A tower of four upright aluminium tubes stands on the carriage of a measuring machine. Pairs of uprights need a tie between them, part of the way up.
- The uprights are 60 square tubes, 520 apart between centres, so 460 between faces. The tie is welded to both.
- Two cross ties, also 60 square, are welded to its inner side, with their centres 185 either side of its middle.
- Worst load: the machine's arm is driven up against a stop on one upright with 900 N, 100 off that upright's axis. Assume the whole 90 N m reaches the tie.
- Eight a year, painted with the tower, indoors.

I make the tie from 60 by 60 by 6 tube. It matches the uprights and the cross ties, so the faces lie flush and the welds run along full edges. Both ends are square saw cuts at 460, with no mitres and nothing to machine.

The section is more than the load asks for. Its modulus is (60⁴ - 48⁴) / (6 x 60) = 21,300 mm³, so 90 N m gives 4 MPa. A smaller tube would carry that too, but would leave the cross ties overhanging its face.

Once both ends are welded the tube is sealed, and the hot air inside would blow through the last of the weld. A 3.5 hole at mid-length, through one wall only, lets it out.

CAD program (CadQuery, mm):

```python
"""Rung."""

import cadquery as cq

TUBE = 60
TUBE_WALL = 6
TUBE_R = 3
VENT = 3.5
TOWER_X = 260
TUBE_X0 = TOWER_X - TUBE / 2

length = 2 * TUBE_X0

tube = (
    cq.Workplane("XY")
    .box(TUBE, TUBE, length, centered=(True, True, False))
    .edges("|Z")
    .fillet(TUBE_R)
    .faces(">Z")
    .workplane(origin=(0, 0, length))
    .rect(TUBE - 2 * TUBE_WALL, TUBE - 2 * TUBE_WALL)
    .cutThruAll()
    .copyWorkplane(cq.Workplane("YZ", origin=(TUBE / 2, 0, length / 2)))
    .circle(VENT / 2)
    .cutBlind(-TUBE_WALL)  # weld vent
)

result = tube
```
